Where the aileron of a small aircraft begins, a rib must hold the wing's two 0.5 mm skins to the spar and close the foam-filled wing beside the cut-out. In the wing's section, with x forward from the trailing edge and z up from the chord line, the chord is 320 mm, 12.5% thick with 3.5% camber; a 30 mm spar tube passes at x 206, z 11, servo leads need 14 × 8 mm at x 149, z 15.5, and a tape inside the nose fills the first 6 mm. Air loads the part behind the spar with up to 0.13 N per mm of chord, and 240 are needed a year for left and right wings.

The rib is a flat aerofoil of 3 mm birch plywood, laser-cut and varnished. Its outline lies 0.65 mm inside the wing's surface, for the skin and a glue line.

Behind the spar it is a cantilever 171 mm long. The air load bends it by 0.13 × 171²/2 = 1,900 N mm, and a section 38 mm high has 722 mm³, so the stress is under 3 MPa. The thickness serves as a glue edge for the skins more than for strength.

The spar's hole is 30.15 mm and keeps at least 4 mm of wood above and below. The leads have their own slot. A further slot, 71 × 15 mm, ahead of the spar takes out 2 g. The rib stops 7 mm behind the leading edge, clear of the tape, and ends bluntly before the section runs out at the rear.

The outline is that of the smaller, outer face all through, so one rib fits either wing.

CAD program (CadQuery, mm):

```python
"""Aileron rib."""

import math
import cadquery as cq

BOND = 0.15  # glue line
PLY = 3
ROOT_Y, TIP_Y, ROOT_CHORD, TIP_CHORD = 160, 1605, 376, 268
THICKNESS, CAMBER = 0.125, 0.035
SKIN, NOSE_FLAT = 0.5, 7
MIDDLE_SPAR = (206, 11, 30)  # x, z, d
RIB_Y = 912
LEAD_WAY = (149, 15.5)
LEAD_WAY_SIZE = (14, 8)


def half_foil(chord, thickness, camber, side, wall, edge):
    """The upper (side 1) or lower (-1) surface of an aerofoil, as two curves from the leading edge back, set in by wall."""
    crest, high = (chord * (0.3 + camber), chord * (thickness / 2 + camber)) if side > 0 else (chord * (0.3 - 3.6 * camber), chord * (thickness / 2 - 0.85 * camber))
    tail = chord - crest
    front = [(wall, 0), (wall, 0.55 * high - wall), (0.38 * crest + wall / 2, high - wall), (crest, high - wall)]
    back = [front[-1], (crest + 0.33 * tail, high - wall), (crest + 0.7 * tail, 0.45 * high + edge / 2 - wall), (chord, edge - wall)]
    return [[(a, side * b) for a, b in curve] for curve in (front, back)]


def shortened(curve, share):
    """The first share of a Bezier curve."""
    points = []
    while curve:
        points.append(curve[0])
        curve = [tuple(u + (v - u) * share for u, v in zip(a, b)) for a, b in zip(curve, curve[1:])]
    return points


def foil(chord, y, wall, reach):
    """The room inside an aerofoil section, which ends bluntly at reach."""
    (a, b), (c, d) = (half_foil(chord, THICKNESS, CAMBER, side, wall, SKIN) for side in (1, -1))  # the two skins meet at the trailing edge
    b, d = shortened(b, reach), shortened(d, reach)
    curves = (a, b, [b[-1], d[-1]], d[::-1], c[::-1])
    edges = [cq.Edge.makeBezier([cq.Vector(chord - u, y, v) for u, v in curve]) for curve in curves]
    return cq.Face.makeFromWires(cq.Wire.assembleEdges(edges))


def chord_at(y):
    return ROOT_CHORD + (TIP_CHORD - ROOT_CHORD) * (y - ROOT_Y) / (TIP_Y - ROOT_Y)


y = RIB_Y
spar_x, spar_z, spar_d = MIDDLE_SPAR

# All that lies less than NOSE_FLAT behind the leading edge is cut off
chord = chord_at(y + PLY)
nose = cq.Solid.makeBox(40, 20, 80, cq.Vector(chord - NOSE_FLAT, -10, -40))
section = foil(chord, PLY / 2, SKIN + BOND, 0.9).cut(nose).clean().Faces()[0]
plate = cq.Workplane(obj=cq.Solid.extrudeLinear(section, cq.Vector(0, -PLY, 0)))

window = spar_x + spar_d / 2 + 6
window_length = chord_at(y) - 22 - window
openings = (
    cq.Workplane("XZ")
    .moveTo(*LEAD_WAY)
    .slot2D(*LEAD_WAY_SIZE)
    .moveTo(spar_x, spar_z)
    .circle((spar_d + BOND) / 2)
    .moveTo(window + window_length / 2, 6)
    .slot2D(window_length, 15)
    .extrude(PLY, both=True)
)

result = plate.cut(openings)
```
